Where a wall or an edge stands beside a pipe crawler's track, as at a hatch or a branch, this roller should meet it before the track's side does, and roll along it slowly with up to 400 N. It turns on a fixed 8 mm axle, by a plain bush of 10 mm outside diameter and 18 mm length, in a fork 18.6 mm wide whose floor lies 17.5 mm behind the axle and whose tips end 8 mm in front of it. The pipe is dirty and may be damp, and forty rollers are needed a year.

The fork sets the envelope, and the wall sets the profile. At 34 mm diameter the roller clears the fork's floor by 0.5 mm and stands 9 mm proud of its tips, so the tips stay off a wall that is parallel to the axle.

What it meets is seldom parallel to the axle. Sharp edges would dig in, so both are rounded by 6 mm, which leaves a 6 mm flat in the middle.

It is turned from 6061 bar in one clamping. The bush is pressed into a 10 mm bore, with a small lead-in at one end. The roller is 18 mm wide, as long as the bush, with 0.3 mm of play to each side of the fork. At 400 N the bush carries 400/(8 × 18) = 2.8 MPa, which a dry bush takes easily at slow speed.

The model, in FreeCAD:

```python
"""Guard roller."""

import FreeCAD as App
import Part
from FreeCAD import Vector

GUARD_D = 34
ROLLER_WIDTH = 18

diameter = GUARD_D

half = ROLLER_WIDTH / 2
part = Part.makeCylinder(diameter / 2, ROLLER_WIDTH, Vector(0, 0, -half))
part = part.makeFillet(6, [e for e in part.Edges if isinstance(e.Curve, Part.Circle)])
part = part.cut(Part.makeCylinder(5, ROLLER_WIDTH + 2, Vector(0, 0, -half - 1)))

bore_rim = [
    e for e in part.Edges
    if isinstance(e.Curve, Part.Circle)
    and abs(e.Curve.Radius - 5) < 1e-4
    and abs(e.CenterOfMass.z - half) < 1e-4
]
part = part.makeChamfer(0.4, bore_rim)

result = part
Part.show(result)
```
